The front of a factory robot has a status light that people should notice from ahead and a little from the side. Green LEDs sit in a row on a board. Design the piece in front of them.

1. A steel backing plate lies between the board and this piece. Its slot for the light is 140 mm long and 9 mm high, with round ends.
2. The LED board is 12 mm behind the piece's rear face.
3. Round the piece, on the same backing, lies a black panel 2 mm thick. Its lower edge is 7.5 mm below the slot's centreline, and the light should end level with it. The panel will be cut to suit.
4. No screws in view; the slot must be closed all round.

Indoors, wiped clean now and then. 200 a year.

Opal acrylic spreads the LEDs' points of light into a bar, and can be bonded straight to the backing. At this volume it is simply laser cut from 3 mm sheet; no bending or moulding is needed.

The bar is 15 mm high, centred on the slot, so its foot is level with the panel's lower edge. That leaves 3 mm of bonding face above and below the 9 mm slot. It is 150 mm long at the top and 182 mm at the foot, so at least 5 mm is left at each end as well.

In a 2 mm panel, the 3 mm sheet stands 1 mm proud. Its lit edge can then be seen from the side. The upper corners have a 2 mm radius and the sharp lower ones 0.5 mm.

The model, in CadQuery:

```python
"""Light bar."""

import cadquery as cq

BAR_TOP, BAR_FOOT, BAR_H = 75, 91, 15

result = (
    cq.Workplane("XY")
    .polyline([
        (BAR_FOOT, -BAR_H / 2),
        (BAR_TOP, BAR_H / 2),
        (-BAR_TOP, BAR_H / 2),
        (-BAR_FOOT, -BAR_H / 2),
    ])
    .close()
    .extrude(3)
    .edges("|Z and <Y")
    .fillet(0.5)
    .edges("|Z and >Y")
    .fillet(2)
)
```
